A mower's cutting head swings on two hollow steel journals of 65 mm diameter, and this part, 400 a year, ties each journal to a plate of the head, 8 mm thick on the left and 6 mm on the right. Each plate has a 66.5 mm hole round the journal and four M8 threads at a radius of 47 mm, at 45 degrees to the plate's axes, with flat metal out to 55 mm and free space to 65 mm. Because the head is welded, the journal must be free to settle up to 0.75 mm off the hole's centre in any direction before everything is tightened, and it must then hold 2.1 kN across the journal, from the lift and the belts, without slipping in wet and vibration.

The journal has to find its own line first and be locked afterwards. A ring welded to the journal and screwed to the plate through large holes does that.

It is 8 mm S235, laser-cut, with an outside diameter of 120 mm, inside the free space. The 65.3 mm bore slips over the journal for welding. Its four holes are 10 mm for M8 screws, which gives 1 mm of movement each way, more than the 0.75 mm gap at the journal.

Friction then carries the load. Four M8 screws at about 15 kN each, with a coefficient of 0.15, hold 9 kN against 2.1 kN. Flanged heads cover the large holes, and 8 mm of metal remains between each hole and the rim. An M8 × 16 screw reaches 8 mm into the plate, the full thickness on the left.

The part in build123d (millimetres):

```python
"""Pivot flange."""

import math
from build123d import *

CLEAR = {3: 3.4, 4: 4.5, 6: 6.6, 8: 9, 10: 11, 12: 13.5}
JOURNAL_D = 65
FLANGE_R = 58
FLANGE_T = 8
FLANGE_BOLT_R = 47
WELDED_PLAY = 0.3  # of pins and journals in welded seats


def polar(r, angle, about=(0, 0)):
    return (about[0] + r * math.cos(math.radians(angle)), about[1] + r * math.sin(math.radians(angle)))


def ring(r, count, start=0, about=(0, 0)):
    return [polar(r, start + k * 360 / count, about) for k in range(count)]


def holes(d, points):
    with Locations(*points):
        Circle(d / 2, mode=Mode.SUBTRACT)


bore = JOURNAL_D + WELDED_PLAY

with BuildPart() as flange:
    with BuildSketch():
        Circle(FLANGE_R + 2)
        holes(bore, [(0, 0)])
        holes(CLEAR[8] + 1, ring(FLANGE_BOLT_R, 4, 45))
    extrude(amount=FLANGE_T)

result = flange.part
```
